Each end of a pneumatic vane chamber needs a part that holds the shaft's O-ring and closes the wall round the shaft. There are two per actuator, 20,000 a year. Datum: the chamber's end wall, measured outward.

- Seat in the housing: 18.00 mm bore, 4 mm deep, ending in a step.
- A ball bearing, 16 mm outside, starts at 4.05 mm. Only its outer ring, outside 14 mm diameter, may be touched.
- The shaft's journal is 10 mm and turns 240 degrees back and forth.
- O-ring: 10 × 1.5 mm.
- A rubber lip on the shaft's hub wipes the chamber side between 11.4 and 12 mm diameter.
- The vane's side lip and the fixed stopper's seal run on outward from there, across the joint between ring and end wall. The ring's face must lie flush with the wall within 0.02 mm.
- Air is unlubricated and may be damp, up to 1.0 MPa from the chamber side, 1.5 MPa at proof.

A rubber lip wipes the face and an O-ring sits inside, both in damp air, so the surfaces must stay smooth and free of rust. Stainless 303 does that and turns well from bar. Seal face, bore, groove and outside are cut in one chucking, so they run true to each other.

The O-ring's groove is closed on both sides. It is 2 mm wide and starts 0.8 mm behind the face, so the lip runs on unbroken metal. At 12.6 mm diameter it leaves 1.3 mm for the 1.5 mm cord, a squeeze of 13%.

The outside is 18.03 mm, a press fit, with a 15 degree lead-in. The ring goes in wet with sealant, since metal pressed into metal can still let air creep past. Air pushes the ring on to the seat's step, not out of it. Pressed home on that step, its face lies flush, since ring and seat are both 4 mm long. Each must be held to ±0.01 mm, which together makes the 0.02 mm allowed. The bore of 10.2 mm clears the journal by 0.1 mm all round. On the bearing side a recess of 14 mm, 0.4 mm deep, keeps the ring off the bearing's inner parts.

CAD program (CadQuery, mm):

```python
"""Backup ring. z = 0 lies flush with the chamber's end wall and is the unbroken track of the hub's lip; the O-ring's groove lies behind it."""

from math import radians, tan
import cadquery as cq

EDGE = 0.3
LEAD_IN, LEAD_IN_L = 15, 0.5  # degrees and length, on the outside at the bearing end
SHOULDER_D = 14
BACKUP_D, BACKUP_L, BACKUP_PRESS, BACKUP_BORE = 18, 4, 0.03, 10.2
GLAND_D = 12.6
GLAND_L = 2
GLAND_WALL = 0.8


def slope(length, angle):
    return length * tan(radians(angle))


r, bore, relief = (BACKUP_D + BACKUP_PRESS) / 2, BACKUP_BORE / 2, GLAND_L + 2 * GLAND_WALL
gland = [(bore, GLAND_WALL + GLAND_L), (GLAND_D / 2, GLAND_WALL + GLAND_L), (GLAND_D / 2, GLAND_WALL), (bore, GLAND_WALL)]
ring = (
    cq.Workplane("XZ")
    .polyline([(bore + slope(EDGE, 30), 0), (r, 0), (r, BACKUP_L - LEAD_IN_L), (r - slope(LEAD_IN_L, LEAD_IN), BACKUP_L),
               (SHOULDER_D / 2, BACKUP_L), (SHOULDER_D / 2, relief), (bore, relief), *gland, (bore, EDGE)])
    .close()
    .revolve(360, (0, 0, 0), (0, 1, 0))
)

result = ring
```
